- What it is for: the walking surface of a tin robot's foot, which also closes the foot from below.
- Foot rim: 22 × 37 mm, with 2.3 mm corners. The datum is its middle.
- The foot holds the sole by four tabs, 5 mm wide and 0.25 thick. They come down at the long edges, 11 mm ahead and behind, and fold inward under it.
- A walking pin pokes out below, 1 mm behind the datum. It is 0.8 thick and 3 wide at its tip, and it sweeps 4 mm forward and back.
- The toy should stand firmly and not rock on the folded tabs.
- It slides on tables, so paint would wear off.
- 20,000 a year.

The folded tabs are the difficulty: under a flat sole they would be the only thing to touch the table. So heel and toe are stepped down by one sheet thickness, 0.25 mm, through a short 25 degree slope that starts 14.2 mm from the middle. The ends come level with the tabs, and the toy stands on its full length.

- The blank is 0.25 mm steel, zinc plated, since lacquer would wear off.
- It stands 0.3 mm outside the rim all round. The rim rests on it between the steps; at heel and toe a gap of 0.25 mm is left.
- Four notches, 5.4 mm long, let the tabs pass inside that outline.
- The slot is 2 × 13 mm. The pin sweeps 11 mm, which leaves 1 mm at each end and 0.6 at each face.

Piercing and blanking take one stroke, and the steps are then pressed in. The sole is the same both ways across, so one die serves left and right.

The model, in FreeCAD:

```python
"""Sole. Origin: the middle of its underside, which lies on the foot's tabs."""

from math import cos, radians, sin
import FreeCAD as App
import Part
from FreeCAD import Vector

TIN = 0.25  # thickness of the sole's sheet, and of the foot's tabs
FOLD_R = 0.15  # inside a folded tab or flange
TAB_PLAY = 0.4  # along each slot and notch that takes a tab
FOOT_W = 22
FOOT_L = 37
FOOT_Y = 2
FOOT_R = 2.3
SOLE_TAB_W = 5
SOLE_TAB_Y = 11
SOLE_STEP_Y, SOLE_STEP_ANGLE = 14.2, 25  # heel and toe are set down to the floor
SOLE_PROUD = 0.3  # its edge stands out all round the foot
SOLE_SLOT = (2, 13)
PIN_TIP_Y = 1


def ray(radius, angle):
    return Vector(0, radius * cos(radians(angle)), radius * sin(radians(angle)))


def band(path, thick, start=(0, 0), heading=0):
    """The edge view of sheet along its middle line. The path holds lengths, and bends (angle, inside radius)."""
    at, rails = Vector(0, *start), ([], [])
    for step in path:
        firsts = [at + ray(thick / 2, heading + side) for side in (90, -90)]
        if isinstance(step, tuple):
            turn, radius = step
            inward = 90 if turn > 0 else -90
            centre = at + ray(radius + thick / 2, heading + inward)
            for rail, first in zip(rails, firsts):
                r = (first - centre).Length
                rail.append(Part.Arc(*[centre + ray(r, heading - inward + turn * f) for f in (0, 0.5, 1)]))
            at = centre + ray(radius + thick / 2, heading - inward + turn)
            heading += turn
        else:
            for rail, first in zip(rails, firsts):
                rail.append(Part.LineSegment(first, first + ray(step, heading)))
            at = at + ray(step, heading)
    ends = [
        Part.LineSegment(rails[0][0].StartPoint, rails[1][0].StartPoint),
        Part.LineSegment(rails[0][-1].EndPoint, rails[1][-1].EndPoint),
    ]
    edges = [curve.toShape() for curve in [*rails[0], *rails[1], *ends]]
    return Part.Face(Part.Wire(Part.sortEdges(edges)[0]))


def rounded_block(width, length, radius, x=0, y=0):
    """An upright block from z -1 to 1, centred on x, y, with rounded corners."""
    block = Part.makeBox(width, length, 2, Vector(x - width / 2, y - length / 2, -1))
    return block.makeFillet(radius, [e for e in block.Edges if e.BoundBox.ZLength > 1])


def slot_block(width, length, y):
    """An upright block from z -1 to 1, with round ends, along Y."""
    r, h = width / 2, (length - width) / 2
    a, b = Vector(r, y - h, -1), Vector(r, y + h, -1)
    c, d = Vector(-r, y + h, -1), Vector(-r, y - h, -1)
    wire = Part.Wire([
        Part.LineSegment(a, b).toShape(),
        Part.Arc(b, Vector(0, y + h + r, -1), c).toShape(),
        Part.LineSegment(c, d).toShape(),
        Part.Arc(d, Vector(0, y - h - r, -1), a).toShape(),
    ])
    return Part.Face(wire).extrude(Vector(0, 0, 2))


angle, bend = radians(SOLE_STEP_ANGLE), 2 * FOLD_R + TIN
slope = (TIN - bend * (1 - cos(angle))) / sin(angle)
width, length = FOOT_W + 2 * SOLE_PROUD, FOOT_L + 2 * SOLE_PROUD
end = (length / 2 - SOLE_STEP_Y, (SOLE_STEP_ANGLE, FOLD_R), slope, (-SOLE_STEP_ANGLE, FOLD_R))

profile = band((*end, 2 * SOLE_STEP_Y, *end[::-1]), TIN, (-length / 2 - bend * sin(angle) - slope * cos(angle), -TIN / 2))
sheet = profile.translated(Vector(-FOOT_W, 0, 0)).extrude(Vector(2 * FOOT_W, 0, 0))

outline = rounded_block(width, length, FOOT_R + SOLE_PROUD)
openings = [
    rounded_block(2 * (SOLE_PROUD + TIN + FOLD_R), SOLE_TAB_W + TAB_PLAY, 0.15, x, y)
    for x in (-width / 2, width / 2)
    for y in (-SOLE_TAB_Y, SOLE_TAB_Y)
]
openings.append(slot_block(SOLE_SLOT[0], SOLE_SLOT[1], PIN_TIP_Y - FOOT_Y))

sole = sheet.common(outline)
for opening in openings:
    sole = sole.cut(opening)

result = sole.removeSplitter()
Part.show(result)
```
